- Locks a trap's exit hatch on both sides while the trap is carried. One finger must free both sides.
- Datum: the bolt's axis at the hatch's midline, 46 mm above the hinge; x to the right.
- It slides and turns in two ears on the hatch, with inner faces at x = −9.9 and 17.1, outer faces at −10.9 and 18.1, and 2.8 mm slots.
- Fixed keepers with 3.3 mm slots stand at x = ±47.0 to ±48.2.
- A fixed guard stands at x = −59.0, from 4 to 14 mm below the axis. The bolt must not slide free until it is lifted past it.
- Stroke available: 12 mm to the left.
- A 40 N push at the hatch's top edge puts 63 N on the bolt.
- 30,000 a year, used in rain.

Both ends must leave their keepers in the same stroke. The right end is straight and ends at x = 55. The left end drops, passes under its keeper, and hooks back through it from outside to x = −40. A 12 mm slide to the left frees the right end by 4.0 mm and the hook by 3.8 mm.

The hook hangs 21 mm below the axis. Its upright stands 1.25 mm from the guard, so the hanging bolt is blocked by its own weight and needs no spring. A finger loop 31 mm long lifts and slides it, and the ears limit its travel.

The left keeper takes about 29 N, 37 mm from the nearest ear: 700 MPa in 2.5 mm wire. So the bolt is spring steel, bent on a wire former and zinc plated. Hydrogen from the plating bath can crack wire this hard at its bends, so the bolts are baked at about 200 °C within four hours of plating.

The part in CadQuery (millimetres):

```python
"""Bolt."""

import cadquery as cq

WIRE_CHAMFER = 0.4
BOLT_D = 2.5
BOLT_R = 3.75
BOLT_TIP, LOOP_RIGHT, FINGER_L, HOOK_RIGHT, HOOK_LEFT, HOOK_L, HOOK_TIP = 55, 12.5, 31, -15, -56.5, 21, -40
LOOP_LEFT = LOOP_RIGHT - 2 * BOLT_R

path = (
    cq.Workplane("XY")
    .moveTo(BOLT_TIP, 0)
    .lineTo(LOOP_RIGHT + BOLT_R, 0)
    .tangentArcPoint((LOOP_RIGHT, -BOLT_R), relative=False)
    .lineTo(LOOP_RIGHT, -FINGER_L + BOLT_R)
    .tangentArcPoint((LOOP_RIGHT - BOLT_R, -FINGER_L), relative=False)
    .tangentArcPoint((LOOP_LEFT, -FINGER_L + BOLT_R), relative=False)
    .lineTo(LOOP_LEFT, -BOLT_R)
    .tangentArcPoint((LOOP_LEFT - BOLT_R, 0), relative=False)
    .lineTo(HOOK_RIGHT + BOLT_R, 0)
    .tangentArcPoint((HOOK_RIGHT, -BOLT_R), relative=False)
    .lineTo(HOOK_RIGHT, -HOOK_L + BOLT_R)
    .tangentArcPoint((HOOK_RIGHT - BOLT_R, -HOOK_L), relative=False)
    .lineTo(HOOK_LEFT + BOLT_R, -HOOK_L)
    .tangentArcPoint((HOOK_LEFT, -HOOK_L + BOLT_R), relative=False)
    .lineTo(HOOK_LEFT, -BOLT_R)
    .tangentArcPoint((HOOK_LEFT + BOLT_R, 0), relative=False)
    .lineTo(HOOK_TIP, 0)
    .wire()
)

wire = (
    cq.Workplane("ZY", origin=(BOLT_TIP, 0, 0))
    .circle(BOLT_D / 2)
    .sweep(path)
    .faces("%PLANE")
    .edges()
    .chamfer(WIRE_CHAMFER)
)

result = wire
```
